- Job: collect 50 A, for a few seconds, from four plate tabs in a lead-acid battery's end cell and lead it through the lid to the terminal. Limit: 3 A/mm².
- Datum: middle of the tab row, at the tabs' tips; z up.
- Tabs: 7 mm wide along y, 0.6 thick, at x = ±2.3 and ±6.9.
- On the axis x 0.75, y -1:
  - lid hole 5.4 mm, z 3 to 4.3, its foot a funnel 7 mm wide;
  - O-ring 5 x 1.5 in a 7.4 mm bore, seated at z 4.3, to be squeezed 15 to 25%;
  - epoxy from the O-ring up to z 9;
  - terminal bush, z 9 to 18, bore 5.1 narrowing to 4.8, joined over its top 3 mm.
- Room below the lid: x ±8.2, y above -6, z -3 to 3.
- Acid and vibration surround it.
- The chosen shop stocks no lead alloys.
- 300,000 a year.

One round post must carry 50 A and seal in an O-ring.

- **Casting:** the bar and post are cast straight onto the tabs in an open mould, post downward. No mould seam then crosses the O-ring's seat. Draft is 2° on the bar and 1° on the post.
- **Bar:** 16 x 10 x 4.2 mm. It takes the tabs in 2 mm deep and runs 0.8 mm past the outer ones.
- **Post:** 5.2 mm at the root and 4.65 mm at the top. Where fusion to the bush begins it is 4.75 mm across: 50 A / 17.7 mm² = 2.8 A/mm². At 4.5 mm it would exceed 3. It is 5.1 mm in the O-ring, which squeezes the cord by just under a quarter.
- **Tip:** a 1 mm chamfer lets the funnel catch a post that stands 2 mm off.
- **Material:** service needs lead-tin. Brass CC754S proves shape and fit only, and must not meet acid.

CAD program (OpenSCAD, mm):

```openscad
// Negative post strap, post up. The origin is in the middle of the tab row, at the bar's underside:
// 2 below the tabs' tips, so z here is the brief's z plus 2.

$fn = 96;

WALL = 2;
DRAFT = 1;
PLAY = 0.1;
CELLS = 6;
PITCH = 17.9;
DEEP_DRAFT = 0.5;
CELL_X = [for (i = [0 : CELLS - 1]) (i - (CELLS - 1) / 2) * PITCH];
POSITIVES = 3;  // in each cell
NEGATIVES = 4;
PLATE_H = 52;
NEG_T = 1;
NEG_GRID_T = 0.6;
NEG_TAPER = DEEP_DRAFT / NEGATIVES;  // on each face: 0.23 more paste at the top takes up the cell's draft
WINDOW_R = 0.5;
TAB_W = 7;  // tabs and straps lie in two rows
TAB_TOP = 60;
ROW_Y = 7;
NEG_Z = WALL;  // the negatives stand on the floor
STACK = 14;  // between the cell's ribs, at the floor
PLATE_PITCH = (STACK - NEG_T) / (2 * POSITIVES);
NEG_AT = [1 - NEGATIVES : 2 : NEGATIVES - 1];  // places, from the stack's middle
STRAP_Z = 58;
STRAP_T = 4.2;
STRAP_W = 10;
CAST_DRAFT = 2;
STRAP_L = 16;  // runs 0.8 past the outer tabs
STRAP_R = 0.6;
POST_D = 5;
POST_Y = -6;
POST_TOP = 78;
POST_TIP = 1;
TERMINAL_X = 45.5;
eps = 0.01;


// A block with round corners, of this size at the bottom, that narrows toward the top.
module block(length, width, radius, height, taper = DRAFT) {
    hull()
        for (x = [-1, 1], y = [-1, 1])
            translate([x * (length / 2 - radius), y * (width / 2 - radius), 0])
                cylinder(h = height, r1 = radius, r2 = radius - height * tan(taper));
}

// A round pin, d across at the bottom, that narrows toward its chamfered tip.
module pin(d, height, tip, taper = DRAFT) {
    top_r = d / 2 - height * tan(taper);
    rotate_extrude()
        polygon([
            [0, -eps],
            [d / 2, -eps],
            [d / 2, 0],
            [top_r + tip * sin(taper), height - tip * cos(taper)],
            [top_r - tip, height],
            [0, height]
        ]);
}

// The tab of a negative grid, upright, with its thickness along x.
module negative_tab() {
    rotate([90, 0, 90])
        linear_extrude(height = NEG_GRID_T, center = true)
            translate([ROW_Y - TAB_W / 2, PLATE_H])
                offset(r = WINDOW_R) offset(delta = -WINDOW_R)
                    square([TAB_W, TAB_TOP - NEG_Z - PLATE_H]);
}

// The tabs lean outward with their plates: the inner ones by 0.125 degrees, the outer ones by 0.375.
module tabs_under_strap() {
    for (at = NEG_AT)
        translate([at * PLATE_PITCH, -ROW_Y, NEG_Z - STRAP_Z])
            rotate([0, at * NEG_TAPER, 0])
                negative_tab();
}

module strap_bar() {
    block(STRAP_L, STRAP_W, STRAP_R, STRAP_T, taper = CAST_DRAFT);
}

module post_strap(side) {
    strap_bar();
    translate([TERMINAL_X - CELL_X[CELLS - 1], side * (POST_Y + ROW_Y), STRAP_T])
        pin(POST_D + 2 * PLAY, POST_TOP - STRAP_Z - STRAP_T, POST_TIP);  // leads into the lid and the O-ring
}

difference() {
    post_strap(-1);
    tabs_under_strap();
}
```
